Design the bezel that frames a touchscreen on a sloping instrument front and presses a foam seal on its glass. Sizes in mm from the screen's centre; w is measured outward from the glass.

- Display: 203 × 146. An area of 173 × 130 stays open, and fingers must reach its edges.
- Seal: a foam frame, 185 × 142 outside, 174 × 131 inside and 2 thick. It needs a gap of 1.4 to the glass, however hard the screws are tightened.
- Surrounding trim: a pocket of 250.4 × 168.4 with 20.2 mm corners and long sides bowed out by 4. Its floor is at w 1.5, with an opening of 205 × 148 for the display, and its rim is at w 4. The bezel holds this trim down.
- Trim and cover have 7.4 mm holes at ±113 across, ±52 up the slope.
- A steel plate behind, face at w −10.5, has 3.4 mm holes at the same four places. Screws can only come from behind.
- Cleaned with 70% ethanol; flammability V-0.
- 3,000 a year.

The screws come from behind and the seal's gap mustn't depend on them. Long posts on the bezel solve both. I mould plate and posts together in PC-ABS V0.

The plate is 2.2 mm thick and 250 × 168 mm, so it has 0.2 mm of play in the trim's pocket. It rests on the pocket's floor and keeps the trim from lifting. It doesn't surely clamp it: the posts stop the bezel at the same height, so moulding tolerances can leave the trim a tenth or two of play.

Twelve posts of 7 mm run 12 mm back, through trim and cover, and end on the steel plate. Once they touch it, a tighter screw can't press the bezel further onto the glass. They taper by 1° to leave the mould and are cored at 2.4 mm for thread-forming screws.

Round the window a land of 187 × 144 mm stands 0.1 mm below the plate's underside. That sets the 1.4 mm gap, while the plate itself rests at 1.5 mm. The foam is then squeezed by 0.6 / 2 = 30%.

With posts only at the brief's four holes, the frame between them would be too limp. Even a soft foam pushes back with some 10 kPa, or 0.055 N/mm on its width of 5.5 mm. A long side is 173 mm long beside the window and 19 × 2.2 mm in section (I = 17 mm⁴, E = 2,600 MPa). With its ends built in, that load would bow it by 0.055 × 173⁴ / (384 × 2,600 × 17) = 2.9 mm. The foam has only 0.6 mm to give, so the side would rise by about 0.5 mm: the gap there would be 1.9 mm instead of 1.4 mm, and the seal almost slack.

So I add eight posts: at 0 and ±60 mm across, ±79 mm up the slope, and at ±113 mm across, level with the screen's centre. That leaves no span over 60 mm, and spans of 60 mm bow by only 2.9 × (60 / 173)⁴ = 0.04 mm.

The neighbours have to follow, or the bezel won't go in. I ask the designers of trim and cover for 7.4 mm holes at these eight places, and the steel plate's designer for 3.4 mm holes there. The steel plate ends at ±62 mm up the slope and must reach ±84 mm, to carry the new posts and their screws.

The window's outer edge has a 2 mm bevel, so a fingertip can reach the edge of the picture.

CAD program (OpenSCAD, mm):

```openscad
// Screen bezel. z is w, measured from the glass; the screen's centre lies at y = SCREEN_V.

$fn = 96;
eps = 0.01;

SCREEN_V = 104;
SCREEN = [173, 130];
DISPLAY = [203, 146, 10.5];
BEZEL = [125, 84, 4, 20];  // half width, half height, crown, corner radius
FLANGE = 1.5;
BEZEL_BOSSES = concat(  // no more than 60 apart, or the foam bows the frame
    [for (x = [-113, 113], y = [-52, 0, 52]) [x, SCREEN_V + y, -DISPLAY[2]]],
    [for (x = [-60, 0, 60], y = [-79, 79]) [x, SCREEN_V + y, -DISPLAY[2]]]);
GASKET_GAP = 1.4;
CHAMFER = 2;

top = FLANGE + 2.2;

// A drafted peg, standing on z = 0 with its root sunk by eps.
module peg(d, length, draft = 0) {
    translate([0, 0, -eps])
        cylinder(h = length + eps,
                 r1 = d / 2 + eps * tan(draft),
                 r2 = d / 2 - length * tan(draft));
}

module rounded_rectangle(w, h, r) {
    offset(r = r) square([w - 2 * r, h - 2 * r], center = true);
}

// Rounded rectangle, extruded from z = 0.
module pad(w, h, r, depth) {
    linear_extrude(depth) rounded_rectangle(w, h, r);
}

module bezel_outline() {
    w = BEZEL[0];
    h = BEZEL[1];
    crown = BEZEL[2];
    r = BEZEL[3];
    arc_r = (w * w + crown * crown) / (2 * crown);
    half_angle = asin(w / arc_r);
    steps = 48;

    offset(r = r) offset(delta = -r)
        polygon([
            for (s = [1, -1], i = [0 : steps])
                let (a = half_angle * (2 * i / steps - 1))
                    s * [arc_r * sin(a), h - arc_r + arc_r * cos(a)]
        ]);
}

// The screen's opening, chamfered at the front.
module window() {
    pad(SCREEN[0], SCREEN[1], 1, top + eps);
    hull() {
        translate([0, 0, top - CHAMFER - eps])
            pad(SCREEN[0], SCREEN[1], 1, eps);
        translate([0, 0, top + eps])
            linear_extrude(eps)
                offset(r = CHAMFER + eps)
                    rounded_rectangle(SCREEN[0], SCREEN[1], 1);
    }
}

difference() {
    union() {
        difference() {
            translate([0, SCREEN_V, 0]) {
                translate([0, 0, FLANGE])
                    linear_extrude(top - FLANGE) bezel_outline();
                translate([0, 0, GASKET_GAP])
                    pad(SCREEN[0] + 14, SCREEN[1] + 14, 4, FLANGE);  // land for the gasket
            }
            translate([0, SCREEN_V, 0]) window();
        }
        for (p = BEZEL_BOSSES)
            translate([p[0], p[1], FLANGE])
                rotate([180, 0, 0])
                    peg(7, FLANGE + DISPLAY[2], 1);
    }
    for (p = BEZEL_BOSSES)
        translate(p) peg(2.4, FLANGE + DISPLAY[2], 0.5);
}
```
